The robot's aerial mast stands on a thin sheet roof that would flex under it. Put something between them that spreads the load.

Sizes in mm, x aft of the robot's middle, y from its centre line. The roof is flat from x 120 to 213 and y −96 to 96, 3 thick. The mast's foot covers x 148 to 204, y ±62. M5 screws come up through the roof at x 163 and 187, y ±44, into the mast. Cables rise at x 181, y 0, through a grommet whose flange is 31 across and stands 2 above the roof. A sensor pod begins at y −98.

Somebody leaning on the mast top puts 64 N m, fore and aft, on its foot. The place is outdoors, in rain and sun. One per robot, 200 a year.

Stiffness under the mast is the whole task, and a flat plate provides it without folds or welds. It is laser-cut from 6.35 mm 5052, tumbled and powder-coated, then clamped between roof and mast by the mast's own screws.

It covers the full width of the roof, 192 mm, so the load reaches the roof's edges. It ends at y −96, 2 mm short of the sensor pod. Fore and aft it measures 99 mm and overhangs the roof by 1 and 5 mm.

The screw holes are 5.5 mm. The cable hole is 32 mm, so it drops over the 31 mm grommet flange and the plate lies flat.

The weakest section runs through the rear screws and the cable hole, where 151 mm of width remains. If the plate alone took the 64 N m there, it would see 63 MPa.

The model, in CadQuery:

```python
"""Rear deck."""

import cadquery as cq

DECK = 6.35
CLEAR = {2: 2.4, 3: 3.4, 4: 4.5, 5: 5.5, 6: 6.6}
COVER_X = 273
COVER_Y = 156
COVER_RUN = 60
REAR_START = 120
MAST_FOOT_SCREWS = [(x, y) for x in (163, 187) for y in (-44, 44)]
MAST_CABLE_X = 181
MAST_WELL_D = 32


x0, x1 = REAR_START - 1, COVER_X - COVER_RUN + 5
y = COVER_Y - COVER_RUN

deck = (
    cq.Workplane("XY")
    .center((x0 + x1) / 2, 0)
    .rect(x1 - x0, 2 * y)
    .extrude(DECK)
    .edges("|Z")
    .fillet(5)
    .faces(">Z")
    .workplane(origin=(0, 0, DECK))
    .pushPoints(MAST_FOOT_SCREWS)
    .hole(CLEAR[5])
    .pushPoints([(MAST_CABLE_X, 0)])
    .hole(MAST_WELL_D)
)

result = deck
```
